Sixteen glued magnets of 4.5 g each sit on a motor's rotor, in two rows of eight, and turn at up to 6,000 rpm. If the glue lets go, something must still hold them. Please design that.

Take the front end of the rotor core as zero. The magnets cover 0 to 52 mm and are 30.46 mm across their crowns, with their mass centred at a radius of about 13.5 mm. A brass ring, 30.64 mm across and 3 mm long, stands at each end of the core, from -3 to 0 and from 52 to 55. The stator's bore is 31.8 mm, and at least 0.35 mm a side must stay free. The magnets' field has to cross the part without being short-circuited. Epoxy fills any gap under it. Expect 125 °C. Yearly need: 20,000.

The room between magnets and stator is 0.67 mm a side, of which 0.35 must stay air, so the wall has to be thin. A magnetic steel would lead the field from pole to pole, so I take 304.

At 6,000 rpm each magnet pulls outward with 0.0045 × 0.0135 × 628² = 24 N. Eight of them put 8 × 24 / 2π = 31 N into the wall, over a row 26 mm long. With 0.15 mm of wall that is 8 MPa, far below the yield of 304.

The outside is 31.0 mm, which leaves 0.4 mm of air. The bore of 30.7 mm has 0.03 mm a side on the brass rings, which centre it, and 0.12 mm a side over the magnets for the epoxy. At 55 mm long it laps each ring by 1.5 mm. It is drawn thin-wall tube, cut to length on a mandrel with a thin abrasive wheel, as a saw's teeth would tear so thin a wall. Both ends are then deburred, for a burr of 0.03 mm inside would catch on the brass rings.

The model, in CadQuery:

```python
"""Magnet sleeve. Its front end is at z = 0, which lies 1.5 mm in front of the rotor core; z runs to the rear."""

import cadquery as cq

STATOR_BORE = 31.8
AIR_GAP = 0.4
SLEEVE_T = 0.15
SLEEVE_L = 55
SLEEVE_D = STATOR_BORE - 2 * AIR_GAP
outer_d = SLEEVE_D
bore = SLEEVE_D - 2 * SLEEVE_T
length = SLEEVE_L

result = cq.Workplane("XY").circle(outer_d / 2).circle(bore / 2).extrude(length)
```
